A hose conduit of 25 mm diameter runs along a robot arm and has to be held clear of it at four places, so 1,200 of these supports are needed a year. Each stands on a flat round pad, 24 mm across, with an M6 thread in its middle. On top sits a bought clip with a 14 mm shoulder and an M6 stud 39 mm long, which must keep at least 7 mm of thread in the pad; the conduit's underside lies 3.5 mm above the clip's seat and its centre 16 mm above. A bolted flange 43 mm along the arm rises 27 mm above the pad, and the conduit must pass it with 5 mm to spare. Allow 20 N sideways at the conduit's centre, in a dusty hall.

The height decides this part. The conduit has to pass a flange 27 mm high, and the clip's 39 mm stud has to reach the thread. At 31 mm the stud keeps 8 mm in the pad, and the conduit clears the flange by 31 + 3.5 - 27 = 7.5 mm.

The clip's own stud clamps the post, so it needs only a plain 6.6 mm hole right through and no thread. The outside is 22 mm, just inside the 24 mm pad. With 1 mm chamfers the foot bears on 20 mm. A side pull of 20 N at 31 + 16 = 47 mm gives 0.94 N m, which 94 N of clamping holds down at the foot's edge. An M6 stud gives far more.

A round part with one hole is turned from 6061 bar, from both ends, and drilled. It is light on a moving arm, and painted. Both ends are alike, so it cannot be fitted upside down.

CAD program (build123d, mm):

```python
"""Conduit post."""

from build123d import *

CLEAR = {3: 3.4, 4: 4.5, 5: 5.5, 6: 6.6, 8: 9, 10: 11, 12: 13.5}
CONDUIT_POST = (22, 31)  # diameter, height


def outline(points):
    """A face through points; a third number rounds that corner, or chamfers it if negative."""
    with BuildSketch() as sketch:
        with BuildLine():
            Polyline([p[:2] for p in points], close=True)
        make_face()
        for u, v, size in (p for p in points if len(p) > 2):
            corner = sketch.vertices().sort_by_distance((u, v, 0))[0]
            fillet(corner, size) if size > 0 else chamfer(corner, -size)
    return sketch.sketch


def about_z(points):
    """Half section of a round body about Z, from (radius, z)."""
    return Plane(origin=(0, 0, 0), x_dir=(-1, 0, 0), z_dir=(0, 1, 0)) * outline(points)


CONDUIT_POST_SECTION = [(CLEAR[6] / 2, 0), (CONDUIT_POST[0] / 2, 0, -1), (CONDUIT_POST[0] / 2, CONDUIT_POST[1], -1), (CLEAR[6] / 2, CONDUIT_POST[1])]
points = CONDUIT_POST_SECTION

with BuildPart() as part:
    revolve(about_z(points), Axis.Z)

result = part.part
```
